A 130 kg counterweight hangs on chains inside the robot's column and is steered by two ground steel rods of 20 mm. Four bushes, one at each end of each rod's passage, keep it from swinging.

Each sits in a 25 mm bore through a 10 mm steel end plate. Take the plate's outer face as datum: behind the plate, the weights have 38 mm holes round the rod, and outside it there is free room. The weight travels 1.8 m at up to 0.8 m/s, thousands of times a day. Side load per bush stays under 50 N. There is no lubrication, and nobody can reach the bushes without opening the column, so they mustn't work loose. 480 a year.

Dry running at low load suits acetal on ground steel: 50 N on a bush of 20 × 29 mm is about 0.09 MPa. At 480 a year it's turned from rod.

The bore is 20.3 mm. The outside is 25.08 mm, a light press in the 25 mm bore, and the clearance on the rod allows for the little that pressing closes it.

A press fit in plastic relaxes with time, so the bush is also locked both ways. A 32 mm collar, 4 mm thick, lies on the plate's outer face. Behind the plate, a 1.3 mm groove takes a standard 25 mm retaining ring; it begins 10.3 mm from the collar, which leaves 0.3 mm for the plate's tolerance. The body runs 25 mm inward, and ring and body fit in the weights' 38 mm holes. Both ends are chamfered by 0.5 mm on the outside, the bore only at the collar's end; its inner edge is drawn sharp and just needs deburring.

The part in CadQuery (millimetres):

```python
"""Guide bush."""

import cadquery as cq

WEIGHT_END_T = 10
GUIDE_D = 20
BUSH_D = 25
BUSH_L = 25
BUSH_GROOVE = -WEIGHT_END_T - 0.3
BUSH_GROOVE_W = 1.3
BUSH_GROOVE_D = 23.9

BUSH_R = BUSH_D / 2 + 0.04

bush = (
    cq.Workplane("XY")
    .circle(BUSH_R)
    .extrude(-BUSH_L)
    .faces("<Z")
    .edges()
    .chamfer(0.5)
)

flange = cq.Workplane("XY").circle(16).extrude(4).faces(">Z").edges().chamfer(0.5)

groove = (
    cq.Workplane("XY", origin=(0, 0, BUSH_GROOVE))
    .circle(BUSH_R + 1)
    .circle(BUSH_GROOVE_D / 2)
    .extrude(-BUSH_GROOVE_W)
)

bore = cq.Workplane("XY", origin=(0, 0, -BUSH_L)).circle(GUIDE_D / 2 + 0.15).extrude(BUSH_L + 4)

result = (
    bush.union(flange)
    .cut(groove)
    .cut(bore)
    .faces(">Z")
    .edges("%CIRCLE")
    .edges(cq.selectors.RadiusNthSelector(0))
    .chamfer(0.5)
)
```
